Please design the outboard closure of the left drive wheel's swinging gear case. It also holds the outer axle ends and takes the spring that presses the wheel down.

Positions are (x forward, z up) from the floor under the robot's middle; depth runs outboard from the case's inboard face.

- Case: rim at depth 11.2, wall 1.6, outline tangent to radius 20 round (-8, 35) and 15 round (42.8, 42.1). Bosses for 2.2 mm screws at (54.2, 43.7), (4.6, 53.1), (9.1, 21.0).
- Gear pins, 2 mm, at (12.8, 37.9) and (29.4, 40.3), ending at depth 12.8; gears reach 10.6.
- Bush, 8 mm outside, at (-8, 35), depth 7.2 to 11.2, loaded with 28 N.
- Pivot pin, 4 mm, through (40, 24).
- Spring: 9.1 N rearward at (40, 65), depth 6.5.
- Fixed wall at depth 16.
- Drop stop: a fixed block, front face at x 16.45, z 56.95 to 59.95, from depth 10.8 outboard. The cover meets it when the arm has swung down 30 degrees.

Grease inside, dust and hair outside. 60,000 a year.

A steady spring pull and a pressed-in bush call for a plastic that creeps little, so this is moulded in 30% glass-filled nylon.

The base is a 2 mm plate on the case's outline. Two short spigots, 1 mm deep, enter the case with 0.1 mm of play. The bush presses into a 7.92 mm seat that the plate closes. The pins enter blind 2.05 mm holes with 0.9 mm left outside, so grease stays in and hair out.

A horn rises from the plate to the spring, tapering from 8 to 3 mm radius. Its round tip also meets the drop stop. Its 3.6 mm stud points inboard to meet the spring's plane. The pull acts 4.7 mm from the plate: 43 N mm, or about 9 MPa at the root.

Round the pivot pin a 7 mm boss runs out to depth 15.6. The 0.4 mm left to the wall limits the arm's side play.

The model, in FreeCAD:

```python
"""Left arm cover. x is forward and y is the brief's z, from the same origin.
It is built with z as the depth, then mirrored: in the result, depth runs toward -z."""

import math
import FreeCAD as App
import Part
from FreeCAD import Vector

DRAFT = 0.6
THIN = 1.6
CLEAR_S = 2.5
SIDES = (1, -1)  # left, right
WHEEL = (-8, 35)
WELL_Y = (100, 136)
ARM_PIVOT = (40, 24)
ARM_Y = 120
ARM_SLOPE = 8
PIVOT_D = 4
CASE_H = 11.2
LID_T = 2
GEAR_Z = 2.6
GEAR_STACK = 8
GEAR_PIN = 2
PINION = 12
PIN_Z = (0.8, 12.8)
WHEEL_STAGES = [(0.5, 42), (0.6, 44), (0.7, 48)]  # module, teeth of the wheel
HORN = (40, 65)
SPRING_Y = 126.5


def polar(r, angle, centre=(0, 0)):
    return centre[0] + r * math.cos(math.radians(angle)), centre[1] + r * math.sin(math.radians(angle))


def disc(d, at, z0, z1):
    return Part.makeCylinder(d / 2, z1 - z0, Vector(*at, z0))


def link(a, ra, b, rb):
    """Two circles and their common tangents."""
    way = math.degrees(math.atan2(b[1] - a[1], b[0] - a[0]))
    spread = math.degrees(math.acos((ra - rb) / math.dist(a, b)))
    a0, a1, a2 = [Vector(*polar(ra, way + t, a), 0) for t in (spread, 180, -spread)]
    b0, b1, b2 = [Vector(*polar(rb, way + t, b), 0) for t in (-spread, 0, spread)]
    return Part.Face(Part.Wire([
        Part.Arc(a0, a1, a2).toShape(),
        Part.LineSegment(a2, b0).toShape(),
        Part.Arc(b0, b1, b2).toShape(),
        Part.LineSegment(b2, a0).toShape(),
    ]))


def block(face, z0, z1):
    return face.translated(Vector(0, 0, z0)).extrude(Vector(0, 0, z1 - z0))


def pad(d, at, z0, z1):
    """A round boss from z0 down to z1; the draft narrows it toward z1."""
    height = z0 - z1
    end_r = d / 2 - height * math.tan(math.radians(DRAFT))
    return Part.makeCone(d / 2, end_r, height, Vector(*at, z0), Vector(0, 0, -1))


def lead_in(at, d, z, size=0.4):
    """Chamfers the mouth of a bore that runs from z upward."""
    return Part.makeCone(d / 2 + size, d / 2 - size, 2 * size, Vector(*at, z))


def centres(start, slope, distances):
    return [polar(sum(distances[:k]), slope, start) for k in range(len(distances) + 1)]


def beside(at, slope, along, across):
    return polar(across, slope + 90, polar(along, slope, at))


_, SECOND_AXLE, FIRST_AXLE, WHEEL_MOTOR = centres(WHEEL, ARM_SLOPE, [m * (PINION + n) / 2 for m, n in WHEEL_STAGES[::-1]])
ARM_SCREWS = [beside(WHEEL_MOTOR, ARM_SLOPE, 11.5, 0), *[beside(WHEEL, ARM_SLOPE, 15, s * 16.2) for s in SIDES]]


def arm_plan(inset=0):
    return link(WHEEL, 20 - inset, WHEEL_MOTOR, 15 - inset)


def gear_lid(plan, faces, motor, slope, axles, screws):
    """A gear case's lid, with its spigot and the pins' seats."""
    plates = [block(face, CASE_H, CASE_H + LID_T) for face in faces]
    plate = plates[0].multiFuse(plates[1:]).removeSplitter()

    band = Part.makeBox(12, 40, 1, Vector(-6, -20, CASE_H - 1))
    band = band.rotated(Vector(0, 0, 0), Vector(0, 0, 1), slope).translated(Vector(*motor, 0))
    spigot = block(plan(THIN + 0.1), CASE_H - 1, CASE_H).common(band)
    spigot = spigot.cut(block(plan(THIN + 1.2), CASE_H - 1, CASE_H))

    seat_z = GEAR_Z + GEAR_STACK + 0.15
    seats = [disc(5, at, seat_z, CASE_H + LID_T + 0.6) for at in axles]
    lid = plate.multiFuse(spigot.Solids + seats).removeSplitter()
    for at in axles:
        lid = lid.cut(disc(GEAR_PIN + 0.05, at, GEAR_Z, PIN_Z[1] + 0.1))
        lid = lid.cut(lead_in(at, GEAR_PIN, seat_z, 0.3))
    for at in screws:
        lid = lid.cut(disc(CLEAR_S, at, CASE_H, CASE_H + LID_T))
    return lid


def make_arm_cover():
    horn = link(beside(WHEEL_MOTOR, ARM_SLOPE, -2, 5), 8, HORN, 3)
    pivot_arm = link(ARM_PIVOT, 4.2, WHEEL_MOTOR, 6)
    cover = gear_lid(arm_plan, [arm_plan(), horn, pivot_arm], WHEEL_MOTOR, ARM_SLOPE, [FIRST_AXLE, SECOND_AXLE], ARM_SCREWS)
    cover = cover.multiFuse([
        pad(11.4, WHEEL, CASE_H + 0.5, CASE_H - 4),
        pad(3.6, HORN, CASE_H + 0.5, SPRING_Y - ARM_Y - 3.5),  # the spring's stud
        disc(7, ARM_PIVOT, CASE_H, WELL_Y[1] - 0.4 - ARM_Y),
    ]).removeSplitter()
    cover = cover.cut(disc(7.92, WHEEL, CASE_H - 4, CASE_H))
    cover = cover.cut(lead_in(WHEEL, 8, CASE_H - 4))
    cover = cover.cut(disc(PIVOT_D + 0.05, ARM_PIVOT, 0, ARM_Y))
    return cover.removeSplitter().mirror(Vector(0, 0, 0), Vector(0, 0, 1))


result = make_arm_cover()
Part.show(result)
```
